On a robot's wrist, a small motor and gearbox stick out behind a flat aluminium face, beside the welding hose. They need a hood against knocks and spatter.
- From the face back: gearbox 42 mm square, 58 mm long; then a 100 W motor, 40 mm square, 110 mm long, with a connector box 9 mm proud underneath.
- Two leads, 5 and 4 mm thick, arrive from the hose's side through a fixed duct, 19 to 39 mm behind the face and 42 to 52 mm below the motor's axis. The duct's mouth is 23.8 mm to the side of that axis.
- The hose, 33 mm thick, runs parallel, 59 mm from the motor's axis.
- The face has two M3 threads for the hood, 30 mm from the motor's axis: one above it, one on the side away from the hose.
- The hood goes on after motor and leads are in place. The motor is sealed, but must lose its heat.
- The wrist turns at up to 380°/s. 40 a year.

The hood is a long box with a chin for the leads, made 40 times a year, so I print it in PA12 with 2 mm walls.

It is open at the front and slides on from behind over the finished drive. Inside it is 43 mm wide, which leaves the gearbox 0.5 mm a side, and it ends 1 mm behind the motor. The wall that faces the hose keeps 19 mm from it.

The underside drops into a chin where the duct arrives. The hood's side passes the duct's mouth with 0.3 mm to spare. The opening there is cut through to the chin's front edge. An opening in the side wall alone isn't enough: a front wall on the chin, or a floor ahead of it, catches the plugged-in leads as the hood slides on. So the front wall, 22 mm high, and the 19 mm of floor from there to the face are left out over the full 43 mm between the sides.

A separate angle takes their place, also printed in PA12 and 2 mm thick, with 0.2 mm of play to the sides, the chin's floor and the face. It goes on last, with two M3 x 8 screws from below into lugs inside the hood's sides. The lugs are 7 mm wide and 8 mm high, so they end 1 mm under the gearbox and leave 29 mm between them, where the connector box and the leads pass. Their holes are printed at 2.5 mm and tapped.

Seven slots, 4 x 24 mm, let warm air out. They are on the side away from the hose; the motor is sealed, so dust there does no harm. Two ears, one on top and one on the outer side, take M3 screws into the face.

The model, in FreeCAD:

```python
"""Motor hood. Slides over the motor and its gearbox from behind; the leads come into its chin, which a separate angle then closes.

The origin lies on the motor's axis, 163 behind the face: x points at the face, y at the hose, z up."""

import math
import FreeCAD as App
import Part
from FreeCAD import Vector

CLEARANCE = 3.4  # M3
MOTOR_FRAME = 40
MOTOR_LENGTH = 110
MOTOR_BOX = 9  # how far the connector box stands out
VENT_W = 4
PLANET_X = 163
PLANET_L = 58
PLANET_SIDE = 42
EAR_GRIP = 3
EAR_R = 30  # from the motor's axis to the hood screws
DUCT_X = (124, 144)
DUCT_Z = (-52, -42)
HOOD_T = 2
HOOD_HALF = PLANET_SIDE / 2 + 0.5


def outline(points, y):
    """A polygon of (x, z), or (x, z, radius) where the corner is round."""
    corners = [Vector(p[0], y, p[1]) for p in points]
    count = len(points)
    ends, arcs = [], []
    for k, p in enumerate(points):
        corner = corners[k]
        if len(p) == 2:
            ends.append((corner, corner))
            arcs.append(None)
            continue
        radius = p[2]
        a = (corners[k - 1] - corner).normalize()
        b = (corners[(k + 1) % count] - corner).normalize()
        half_angle = a.getAngle(b) / 2
        reach = radius / math.tan(half_angle)
        start, end = corner + a * reach, corner + b * reach
        middle = corner + (a + b).normalize() * (radius / math.sin(half_angle) - radius)
        ends.append((start, end))
        arcs.append(Part.Arc(start, middle, end).toShape())
    edges = []
    for k in range(count):
        if arcs[k]:
            edges.append(arcs[k])
        edges.append(Part.LineSegment(ends[k][1], ends[(k + 1) % count][0]).toShape())
    return Part.Face(Part.Wire(edges))


def block(x0, x1, y0, y1, z0, z1):
    return Part.makeBox(x1 - x0, y1 - y0, z1 - z0, Vector(x0, y0, z0))


(x0, x1), (low, high), t, half = DUCT_X, DUCT_Z, HOOD_T, HOOD_HALF
rear, belly = PLANET_X - PLANET_L - MOTOR_LENGTH - 1, -MOTOR_FRAME / 2 - MOTOR_BOX - 1


def side(wall, front):
    face = outline([(rear - wall, half + wall, 2 + wall), (front, half + wall), (front, belly - wall), (x1 + wall, belly - wall), (x1 + wall, low - wall),
                    (x0 - 24, low - wall, 20), (rear + 60, belly - wall, 20), (rear - wall, belly - wall, 2 + wall)], -half - wall)
    return face.extrude(Vector(0, 2 * (half + wall), 0))


part = side(t, PLANET_X)
# the flanks' edges, from the top round the rear to the chin's front
flanks = [e for e in part.Edges if abs(abs(e.CenterOfMass.y) - half - t) < 1e-6 and e.CenterOfMass.x < x1]
part = part.makeFillet(t, flanks)

ear = block(PLANET_X - EAR_GRIP, PLANET_X, -7, 7, half, EAR_R + 5)
ear = ear.makeFillet(1, [e for e in ear.Edges if abs(e.Length - EAR_GRIP) < 1e-6])
ear = ear.cut(Part.makeCylinder(CLEARANCE / 2, EAR_GRIP, Vector(PLANET_X - EAR_GRIP, 0, EAR_R), Vector(1, 0, 0)))
part = part.multiFuse([ear, ear.rotated(Vector(0, 0, 0), Vector(1, 0, 0), 90)]).removeSplitter()

part = part.cut(side(0, PLANET_X + 1))
part = part.cut(block(x0, x1 + t + 1, half, half + t + 1, low, high))
part = part.cut(block(x1, PLANET_X + 1, -half, half, low - t - 1, belly + 1))  # passes the plugged-in leads

# lugs of the angle, rooted 1 deep in the sides
lugs = [block(PLANET_X - 15, PLANET_X - 3, y, y + 8, belly, belly + 8) for y in (-half - 1, half - 7)]
part = part.multiFuse(lugs).removeSplitter()

for k in range(7):  # vents
    x = rear + 24 + 12 * k
    part = part.cut(block(x, x + VENT_W, -half - t - 1, 1 - half, -12, 12))

for y in (-18, 18):  # the lugs are tapped M3 after printing
    part = part.cut(Part.makeCylinder(2.5 / 2, 8, Vector(PLANET_X - 9, y, belly)))

result = part.removeSplitter()
Part.show(result)
```
